The lower half of a guard ring that keeps ladders and steps off the top of a pool cleaner, and carries a swinging weight. Origin: the ball's centre, z up the hose axis, x to the back, in mm. The axis leans 45° forward.

- Ball: flat seat Ø57 at z 46.5. Its two slots on ±x are 10.4 wide and 5 deep, out to radius 27.1.
- A Ø48 threaded neck passes through; a hand nut bears on you at z 56.
- Weight arm: 8 wide, on a Ø4 × 18 pin at x −84, z 46.7. It swings from 45° behind plumb, where you stop it, to 15° ahead.
- Handle: its hollow top opens toward you at x 59, z 64 and must be held in line.
- An upper half is cemented on.

Reach at least 120 ahead of the axis. Dry, the cleaner lies on the ring with 18 N. Sun, chlorine, knocks. 20,000 a year.

Knocks and sun suggest ASA, and the long reach asks for little weight. So the ring is hollow: this half is a 2 mm shell, 7 mm deep, from a two-plate mould parted along the seam. The mould opens along the hose axis, 7° off square to the seam, so walls square to the seam would be undercut by up to 0.14 mm where they face back, above all at the opening's front end, and would drag. So all round, inside and out, the walls lean in by 7.7° from the seam down to their rounding, which leaves those that face straight back 0.7° of draft. The outline at the seam stays that of the upper half.

In plan it is a teardrop 130 mm wide with a round nose, reaching 133 mm ahead of the axis and drooping 7°. A large opening leaves a 14.5 mm band, a deck round the neck and a 24 mm spine that carries the arm.

The hub fills the 9.5 mm between ball and nut, so the nut clamps it directly. Two lugs, 3.6 mm deep, enter the ball's slots and stop the ring from turning.

The seam passes through the arm's pin, so the pin simply lies in two saddles until the upper half closes them. The slot's rear end stops the arm at 45°. Two tongues reach 5.5 mm into the handle's top, and a 1.2 mm step round the seam locates the upper half for cementing.

CAD program (FreeCAD, mm):

```python
"""Deflector ring lower. Here z counts from 464 below the ball's centre, so that centre lies at z = BALL_S."""

import math
import FreeCAD as App
import Part
from FreeCAD import Vector

BALL_S = 464
DRAFT = 0.7
LIP_TO = 46.5
LUG_R, LUG_W, LUG_H = 26.8, 10, 3.6
THREAD_R = 24
NUT_FROM = 56
RING_S, RING_TILT, RING_HALF, RING_W, RING_T, RING_EDGE = 521, 7, 7, 14.5, 2, 6.2
RING_PLANE = App.Placement(Vector(0, 0, RING_S), App.Rotation(Vector(0, 1, 0), -RING_TILT))
NOSE_X, NOSE_R, NOSE_ARC, RING_REAR = -76, 58, 70, (58, 39.5)
RING_CUT, HOOD_LEAN = 59.4, 2.5
RING_HUB_R, DECK_R, SPINE_HALF, SPINE_END = 27.3, 34, 12, -95
TONGUE_Y, TONGUE_L, TONGUE_HALF = 12, 5.5, 3.8
ARM_X = -84
ARM_W = 8
ARM_PIN_D = 4
ARM_STOP = 6.1


def slope(degrees):
    return math.tan(math.radians(degrees))


def polar(centre, radius, degrees):
    return centre[0] + radius * math.cos(math.radians(degrees)), centre[1] + radius * math.sin(math.radians(degrees))


def arc(centre, radius, start, end):
    """An arc in XY between two angles in degrees."""
    return Part.Arc(*[Vector(*polar(centre, radius, a)) for a in (start, (start + end) / 2, end)]).toShape()


def line(start, end):
    return Part.makeLine(Vector(*start), Vector(*end))


def polygon(points):
    """A closed wire through points (x, y, z)."""
    corners = [Vector(*p) for p in points]
    return Part.makePolygon(corners + corners[:1])


def block(x0, x1, y0, y1, z0, z1):
    return Part.makeBox(x1 - x0, y1 - y0, z1 - z0, Vector(x0, y0, z0))


def ring_plan(inset):
    """The teardrop with its horseshoe opening, the deck round the hub and the spine that carries the arm."""
    nose, nose_end = (NOSE_X, 0), 180 - NOSE_ARC
    side = polar(nose, NOSE_R, nose_end)

    # The flanks run on from the nose without a corner, and the rear arc from the flanks.
    dx, dy = RING_REAR[0] - side[0], RING_REAR[1] - side[1]
    turn = math.radians(NOSE_ARC)
    flank_r = (dx ** 2 + dy ** 2) / (2 * (dx * math.cos(turn) - dy * math.sin(turn)))
    fx, fy = polar(side, flank_r, -NOSE_ARC)
    rear = math.atan2(RING_REAR[1] - fy, RING_REAR[0] - fx)
    rear_r = RING_REAR[1] / math.sin(rear)
    rear_x = RING_REAR[0] - rear_r * math.cos(rear)
    rear = math.degrees(rear)
    outline = [
        arc(nose, NOSE_R - inset, nose_end, 360 - nose_end),
        arc((fx, -fy), flank_r - inset, -nose_end, -rear),
        arc((rear_x, 0), rear_r - inset, -rear, rear),
        arc((fx, fy), flank_r - inset, rear, nose_end),
    ]

    # The opening's corners are rounded by 6 at its front ends and by 12 where the spine meets the deck.
    end_r, root_r = 6, 12
    outer_y = fy + math.sqrt((flank_r - RING_W - end_r) ** 2 - (end_r + fx) ** 2)
    outer_a = math.degrees(math.atan2(outer_y - fy, -end_r - fx))
    inner_y = math.sqrt((DECK_R + end_r) ** 2 - end_r ** 2)
    inner_a = math.degrees(math.atan2(inner_y, -end_r))
    root_y = SPINE_HALF + root_r
    root_x = -math.sqrt((DECK_R + root_r) ** 2 - root_y ** 2)
    root_a = math.degrees(math.atan2(root_y, root_x))
    spine_x = SPINE_END + SPINE_HALF

    def branch(way):
        """One side of the opening, from the nose to the spine's end."""
        return [
            arc((fx, way * fy), flank_r - RING_W + inset, way * nose_end, way * outer_a),
            arc((-end_r, way * outer_y), end_r + inset, way * outer_a, 0),
            line((inset, way * outer_y), (inset, way * inner_y)),
            arc((-end_r, way * inner_y), end_r + inset, 0, way * (inner_a - 180)),
            arc((0, 0), DECK_R - inset, way * inner_a, way * root_a),
            arc((root_x, way * root_y), root_r + inset, way * (root_a - 180), -way * 90),
            line((root_x, way * (SPINE_HALF - inset)), (spine_x, way * (SPINE_HALF - inset))),
        ]

    opening = [arc(nose, NOSE_R - RING_W + inset, nose_end, 360 - nose_end)]
    opening += branch(-1)
    opening.append(arc((spine_x, 0), SPINE_HALF - inset, 270, 90))
    opening += reversed(branch(1))
    outer = Part.Face(Part.Wire(outline))
    inner = Part.Face(Part.Wire(opening))
    return outer.cut(inner).Faces[0]


def ring_pillow(way, inset):
    """The rounded solid above (1) or below (-1) the ring's seam."""
    def flat(shape):
        return max(shape.Faces, key=lambda f: way * f.CenterOfMass.z)

    pillow = ring_plan(inset).extrude(Vector(0, 0, way * (RING_HALF - inset)))
    # The walls lean in by the ring's tilt and the draft, so that those that face back leave the mould too.
    wall = RING_HALF - inset - 0.05
    pillow = pillow.makeChamfer(wall, wall * slope(RING_TILT + DRAFT), flat(pillow).Edges)
    pillow = pillow.makeFillet(RING_EDGE - inset, flat(pillow).Edges)
    return in_ring(pillow)


def in_ring(shape):
    return shape.transformed(RING_PLANE.toMatrix())


def ring_step(inset, height, lean=0):
    return in_ring(ring_plan(inset).extrude(Vector(height * slope(lean), 0, height)))


RING_CUT_S = RING_S + RING_CUT * slope(RING_TILT)
ARM_PIVOT = (ARM_X, RING_S + ARM_X * slope(RING_TILT))


def saddles(way):
    x, y = ARM_X / math.cos(math.radians(RING_TILT)), ARM_W / 2 + 0.4

    def plan(side, z, ends, sides):
        return polygon([(x + a, side * b, z) for a, b in (
            (-4 - ends, y - sides), (5 + ends, y - sides), (5 + ends, y + 2 + sides), (-4 - ends, y + 2 + sides))])

    return [in_ring(Part.makeLoft([plan(side, 0, 0, 0), plan(side, way * (RING_HALF - 1.5), 0.9, 0.07)], True, True))
            for side in (-1, 1)]


def behind_ring(way):
    """What the handle's hood takes the place of; the cut leans for draft."""
    cuts = []
    for side in (-1, 1):
        lean = App.Rotation(Vector(0, 1, 0), -way * HOOD_LEAN) * App.Rotation(Vector(0, 0, 1), side * HOOD_LEAN)
        place = App.Placement(Vector(RING_CUT, 0, RING_CUT_S), lean)
        cuts.append(block(0, 90, -90, 90, -25, 25).transformed(place.toMatrix()))
    return cuts


def arm_slot(top):
    """The arm's way out of the spine; its rear end stops the arm when that lies along the hose axis."""
    x, s = ARM_PIVOT
    return block(SPINE_END - 3, x + ARM_STOP, -ARM_W / 2 - 0.3, ARM_W / 2 + 0.3, s - 12, s + top)


def tongue(y):
    x, s = RING_CUT - TONGUE_Y * slope(HOOD_LEAN), RING_CUT_S
    outline = [(x - 12, s - RING_HALF - 0.4), (x - 0.5, s - RING_HALF + 1), (x - 0.3, s - TONGUE_HALF - 0.6), (x + TONGUE_L, s - TONGUE_HALF - 2),
               (x + TONGUE_L - 0.2, s + TONGUE_HALF - 2), (x - 1, s + TONGUE_HALF), (x - 6, s + TONGUE_HALF - 1)]
    return Part.makeLoft([polygon([(a, y + way * (RING_T / 2 + (s - b) * slope(DRAFT)), b) for a, b in outline])
                          for way in (-1, 1)], True, True)


def lug_plan(z, inset):
    inner, outer, half = THREAD_R + 0.45 + inset, LUG_R - inset, LUG_W / 2 - inset
    a, b = math.degrees(math.asin(half / inner)), math.degrees(math.asin(half / outer))
    centre = (0, 0)
    wire = Part.Wire([
        arc(centre, outer, -b, b),
        line(polar(centre, outer, b), polar(centre, inner, a)),
        arc(centre, inner, a, -a),
        line(polar(centre, inner, -a), polar(centre, outer, -b)),
    ])
    return wire.translated(Vector(0, 0, z))


foot, seat = BALL_S + LIP_TO, BALL_S + NUT_FROM
base, height = Vector(0, 0, foot), seat - foot

ring = ring_pillow(-1, 0)
ring = ring.fuse(ring_step(RING_T / 2 + 0.1, 1.2, RING_TILT)).removeSplitter()
ring = ring.cut([ring_pillow(-1, RING_T), ring_step(RING_T, 2, RING_TILT)])
ring = ring.cut(behind_ring(-1)).removeSplitter()

# The hub has its draft both ways from the deck.
under = in_ring(block(-50, 50, -50, 50, -30, RING_T / 2 - RING_HALF))
hub_under = Part.makeCone(RING_HUB_R, RING_HUB_R + 0.2, height, base).common(under)
hub_over = Part.makeCone(RING_HUB_R + 0.1, RING_HUB_R - 0.1, height, base).cut(under)
ring = ring.fuse(hub_under).removeSplitter()
ring = ring.fuse(hub_over).removeSplitter()
ring = ring.cut(Part.makeCone(THREAD_R + 0.45, THREAD_R + 0.25, height, base)).removeSplitter()

# Two lugs key it to the ball.
lug = Part.makeLoft([lug_plan(foot, 0), lug_plan(foot - LUG_H, LUG_H * slope(DRAFT))], True, True)
ring = ring.fuse([lug, lug.rotated(Vector(0, 0, 0), Vector(0, 0, 1), 180)]).removeSplitter()

ring = ring.fuse(saddles(-1)).removeSplitter()
pin = Part.makeCylinder((ARM_PIN_D + 0.1) / 2, 2 * ARM_W, Vector(ARM_PIVOT[0], -ARM_W, ARM_PIVOT[1]), Vector(0, 1, 0))
ring = ring.cut([arm_slot(4), pin]).removeSplitter()

# Two tongues reach into the handle's hood.
ring = ring.fuse([tongue(side * TONGUE_Y) for side in (-1, 1)]).removeSplitter()

result = ring
Part.show(result)
```
